- Front support of a drone's battery, which slides in from the front by hand.
- Datum: x from the centreline, y aft from the nose tip, z up from the belly, mm.
- Pack: 67 × 67 with 13 corner radius, centred at z 60, y 90 to 245, 1.5 kg.
- Side plates: 1.5 thick, inner faces at x ±38.3, each with a slot at y 151.85 to 157.15, z 49.2 to 70.8.
- Equipment plate above: underside at z 101, x ±31, from y 152 aft.
- Side plates, equipment plate and the strip below are bonded to the part.
- Under the pack runs a sprung strip, 18 wide, top at z 26.5 and 6 thick at y 150. It thins evenly to 3 at a hook at y 90, which is pressed down 2.5 to free the pack. It must not be bent much further.
- Load: 38 N down at 3 g, the front support's share.
- The nose cap leaves x ±40.5.
- 500 a year, up to 40 °C.

The part must guide the pack, carry 38 N and protect the strip. Ring, tenons and ledge point in different directions, and 500 a year do not repay a mould with slides, so I sinter it in PA12.

A closed ring 9.5 mm long surrounds the pack with 0.6 mm play across and 0.4 mm in height, all of it above, so the pack rests on ring and strip alike. The ring's sides are 4.5 mm thick. Its mouth flares by 2.5 mm over 6 mm, so the pack finds its way in.

A tenon on each side, 5 × 20 mm, is bonded into the slot in the side plate, with 0.15 mm for glue fore and aft and 0.8 mm above and below, and ends flush with the plate. A pad 36 mm wide reaches the equipment plate and is bonded to it as a third hold.

Below, a slot takes the strip, and a ledge 26 mm wide runs 40 mm forward under it, to y 110. The strip's taper leaves room to release the hook. The ledge ends in a sill from z 19.2, clear of the nose cap, to z 20.9. That is 1.6 mm below the strip, which sinks there by 0.45 of the hook's travel, so they meet with the hook 1.6 / 0.45 = 3.6 mm down. A flat ledge 26 mm long and 14 mm wide would not protect the strip: it would meet it only with the hook about 7 mm down, and be less than a sixth as stiff.

A 3.5 mm wall on each side of the strip, up to z 26, therefore stiffens the ledge: at the ring its second moment of area is about 740 mm⁴, against the strip's 18 × 6³ / 12 = 324 mm⁴. The walls run on into the ring's mouth, 0.5 mm below the pack, and slope down to z 24 over their front 6 mm, so that the pack does not catch on them while it presses the strip down. The last 20 mm of strip, ahead of the ledge, can still give under a hard press; the nose cap leaves no room for a longer ledge. For bonding, the strip slides in over the sill and is then lowered 0.4 mm into its slot.

The part in FreeCAD (millimetres):

```python
"""Battery former, the pack's front support. It hangs on the equipment plate as well; its ledge stops the sprung strip soon after the hook is free."""

import math
import FreeCAD as App
import Part
from FreeCAD import Vector

ALL = (-1500, 1500)
BOND = 0.3
PLATE = 1.5
LONGERON_Z = 107.5
LONGERON_D = 10
DECK_TOP = LONGERON_Z - LONGERON_D / 2
DECK_Z = DECK_TOP - PLATE
DECK_Y = (152, 540)
BATTERY = (67, 67, 13)
BATTERY_Z = 60
BATTERY_FLOOR, PACK_PLAY = BATTERY_Z - BATTERY[1] / 2, (0.6, 0.4)
RING_Y, RING_L, RING_FLARE, RING_TENON = (150, 238), 9.5, (2.5, 6), (2, 7)
BOX_X, BOX_TENON_Z = 38.3, (50, 70)
CATCH_W = 18
CATCH_T = (6, 3)


def span(half, mid=0):
    return mid - half, mid + half


def slab(x, y, z):
    (x0, x1), (y0, y1), (z0, z1) = x, y, z
    return Part.makeBox(x1 - x0, y1 - y0, z1 - z0, Vector(x0, y0, z0))


def prism(x, corners):
    """A polygon in y and z, extruded along x."""
    points = [Vector(x[0], y, z) for y, z in corners]
    face = Part.Face(Part.makePolygon(points + points[:1]))
    return face.extrude(Vector(x[1] - x[0], 0, 0))


def window(x, z, r, y):
    """The outline of a rounded rectangle, square to y."""
    (x0, x1), (z0, z1) = x, z
    centres = [(x1 - r, z1 - r), (x0 + r, z1 - r), (x0 + r, z0 + r), (x1 - r, z0 + r)]
    arcs = []
    for i, (cx, cz) in enumerate(centres):
        angles = [math.radians(90 * i + a) for a in (0, 45, 90)]
        arcs.append(Part.Arc(*[Vector(cx + r * math.cos(a), y, cz + r * math.sin(a)) for a in angles]))
    edges = []
    for i, arc in enumerate(arcs):
        following = arcs[(i + 1) % 4]
        edges += [arc.toShape(), Part.LineSegment(arc.EndPoint, following.StartPoint).toShape()]
    return Part.Wire(edges)


def battery_ring(y):
    """Closes round the pack, with a flared mouth, a slot for the sprung strip and a tenon for each side plate."""
    (wide, high, corner), (flare, deep), low = BATTERY, RING_FLARE, BATTERY_FLOOR - CATCH_T[0]
    half_x, half_z, mid = (wide + PACK_PLAY[0]) / 2, (high + PACK_PLAY[1]) / 2, BATTERY_Z + PACK_PLAY[1] / 2
    throat = window(span(half_x), span(half_z, mid), corner, y + deep)
    lip = window(span(half_x + flare), span(half_z + flare, mid), corner + flare, y)

    outer = window(span(BOX_X), span(BOX_X, BATTERY_Z), corner + BOX_X - wide / 2, y)
    foot = window(span(CATCH_W / 2 + 4), (low - 3.5, BATTERY_Z), 2, y)
    along = Vector(0, RING_L, 0)
    ring = Part.Face(outer).extrude(along).fuse(Part.Face(foot).extrude(along))
    ring = ring.fuse(slab(span(BOX_X + PLATE), (y + RING_TENON[0], y + RING_TENON[1]), BOX_TENON_Z))
    ring = ring.removeSplitter()
    ring = ring.cut(Part.Face(throat).extrude(along))
    ring = ring.cut(Part.makeLoft([throat, lip], True, True))
    ring = ring.cut(slab(span((CATCH_W + BOND) / 2), ALL, (low, BATTERY_Z)))
    return ring.removeSplitter()


y, low = RING_Y[0], BATTERY_FLOOR - CATCH_T[0]
front, half, wall = y - 40, CATCH_W / 2 + 4, 3.5  # the ledge's front end, half width and side walls
mouth, top = y + RING_FLARE[1], BATTERY_FLOOR - 0.5  # the walls' rear end, inside the ring, and their top, clear of the pack

part = battery_ring(y)
part = part.fuse(slab(span(18), (DECK_Y[0], y + RING_L), (BATTERY_Z + BOX_X, DECK_Z)))
part = part.fuse(prism(span(half), [(y, low), (y, low - 3.5), (front, low - 1.3), (front, low + 0.4)]))  # its front edge is the sill that stops the strip
for x in (-half, half - wall):
    part = part.fuse(prism((x, x + wall), [(mouth, low), (y, low), (y, low - 3.5), (front, low - 1.3), (front, top - 2), (front + 6, top), (mouth, top)]))

result = part.removeSplitter()
Part.show(result)
```
